- Carries the tilting upper part of a microscope on a horizontal hinge. Heights count from the seat on the foot, y to the rear from the hinge axis.
- Foot: level seat, with two 5.5 mm screw holes at x ±17, y -1.5.
- Hinge axis 84.5 mm up. A 19 mm lug turns there between two friction washers, 0.5 mm thick and 15 mm across, on a 6.96 mm bolt that must not turn. Bolt head and spring washers bear 45 mm apart.
- A bar under the lug, 12 mm wide, reaches 78 mm below the axis and swings forward. A slide 17 mm wide runs on it.
- The flat underside of the stage bracket lies 7.5 mm above the axis. It must be stopped upright and at 90 degrees back.
- A 4 mm pin, 13 mm below the axis on the right, stops the clamp lever.
- The clamp squeezes with 2,300 N; the hinge slips at 8 N m.
- Yearly need: 300.

A fork suits this hinge, because the clamp can press both friction washers at once. Its gap is 19 + 2 x 0.5 = 20 mm and runs down to 4 mm above the seat, clear of the bar's end.

The long cheeks also let the fork close. Each is 12.5 mm thick, 15 mm deep and about 70 mm long, so its stiffness is at most 3EI/L³ = 2,100 N/mm. Taking up 0.05 mm a side costs about 105 N of the 2,300.

At the waist the cheeks are 10 mm deep. Slipping at 8 N m bends them there with 8,000 / (25 x 10² / 6) = 19 MPa.

Top and back both lie 7.5 mm from the hinge axis, so the same bracket face lands on one when upright and on the other when laid back. The corner between them is rounded to let the bracket pass. A radius of 7.5 mm about the axis would leave no clearance, and the bracket would rub all the way from stop to stop. The radius is therefore 9 mm, tangent to top and back; that clears the bracket by 0.6 mm at half tilt and keeps both stops.

Sand cast brass fits 300 a year, and its weight lies low in the stand, which steadies it. Coves, fork end and waist have radii of 10 or 11 mm, which suit the mould. A set screw from behind locks the bolt.

The model, in build123d:

```python
"""Pillar. z = 0 is the seat on the foot; the hinge axis lies at y = 49.5."""

from build123d import *

STAGE_Z = 119
PITCH = {1.6: 0.35, 2: 0.4, 2.5: 0.45, 3: 0.5, 4: 0.7, 5: 0.8, 6: 1}
FOOT_H = 19.5
PILLAR_W, PILLAR_Y, PILLAR_T, PLINTH_H, CHEEK_W, FORK_W, WAIST_T = 67, 42, 15, 10.5, 45, 20, 10
BRACKET_T = 7.5
HINGE_Y = PILLAR_Y + PILLAR_T / 2
HINGE_D = 7
PILLAR_H = STAGE_Z - BRACKET_T - FOOT_H
PILLAR_SCREWS = [(x, HINGE_Y - 1.5) for x in (-17, 17)]
HINGE_LOCK_X = -16
CLAMP_PIN_D = 4
CLAMP_PIN_R = 13
X, Y, Z = Vector(1, 0, 0), Vector(0, 1, 0), Vector(0, 0, 1)
CUT = Mode.SUBTRACT


def frame(at, along, x_dir=None):
    return Plane(origin=at, x_dir=x_dir, z_dir=along).location


def outline(*corners):
    """A polygon; a third number rounds that corner."""
    with BuildSketch() as sketch:
        Polygon(*[c[:2] for c in corners], align=None)
        for u, v, radius in (c for c in corners if len(c) == 3):
            fillet(sketch.vertices().sort_by_distance((u, v, 0))[0], radius)
    return sketch.sketch


def run(section, axis, start, end, mode=Mode.ADD):
    """Extrudes a section in (y, z), (x, z) or (x, y) along X, Y or Z."""
    plane = Plane.YZ if axis is X else Plane.XZ if axis is Y else Plane.XY
    extrude(Pos(axis * start) * (plane * section), end - start, dir=axis, mode=mode)


def span(width, middle=0):
    return middle - width / 2, middle + width / 2


def rod(d, at, along, length, mode=Mode.ADD):
    with Locations(frame(at, along)):
        Cylinder(d / 2, length, align=(Align.CENTER, Align.CENTER, Align.MIN), mode=mode)


def hole(d, at, along, depth):
    rod(d, at, along, depth, CUT)


def tapped(d, at, along, depth, pitch=None):
    """A blind thread, with its core hole three pitches deeper."""
    pitch = pitch or PITCH[d]
    hole(d, at, along, depth)
    hole(d - pitch, at, along, depth + 3 * pitch)


cove = (PILLAR_W - CHEEK_W) / 2
with BuildPart() as pillar:
    with BuildSketch(Plane.XZ.offset(-PILLAR_Y)):
        Rectangle(PILLAR_W, PLINTH_H + cove, align=(Align.CENTER, Align.MIN))
        Rectangle(CHEEK_W, PILLAR_H, align=(Align.CENTER, Align.MIN))
        with Locations(*[(x, PLINTH_H + cove) for x in span(PILLAR_W)]):
            Circle(cove, mode=CUT)
        with Locations((0, 4 + PILLAR_H / 2 + FORK_W / 2)):
            SlotCenterToCenter(PILLAR_H, FORK_W, rotation=90, mode=CUT)
    extrude(amount=-PILLAR_T)
    back, waist = PILLAR_Y + PILLAR_T, PILLAR_Y + WAIST_T
    side = outline((PILLAR_Y, 0), (back, 0), (back, 22), (waist, 34, 10), (waist, 66, 10), (back, 76),
                   (back, PILLAR_H, 9), (PILLAR_Y, PILLAR_H))  # top and back stop the tilt; the corner between them clears the bracket
    run(side, X, *span(PILLAR_W), Mode.INTERSECT)
    hole(HINGE_D, (-CHEEK_W / 2, HINGE_Y, PILLAR_H - PILLAR_T / 2), X, CHEEK_W)
    hole(3, (HINGE_LOCK_X, back, PILLAR_H - PILLAR_T / 2), -Y, PILLAR_T / 2)
    hole(CLAMP_PIN_D - 0.02, (CHEEK_W / 2, HINGE_Y, PILLAR_H - PILLAR_T / 2 - CLAMP_PIN_R), -X, CHEEK_W / 2)
    for x, y in PILLAR_SCREWS:
        tapped(5, (x, y, 0), Z, 10)

result = pillar.part
```
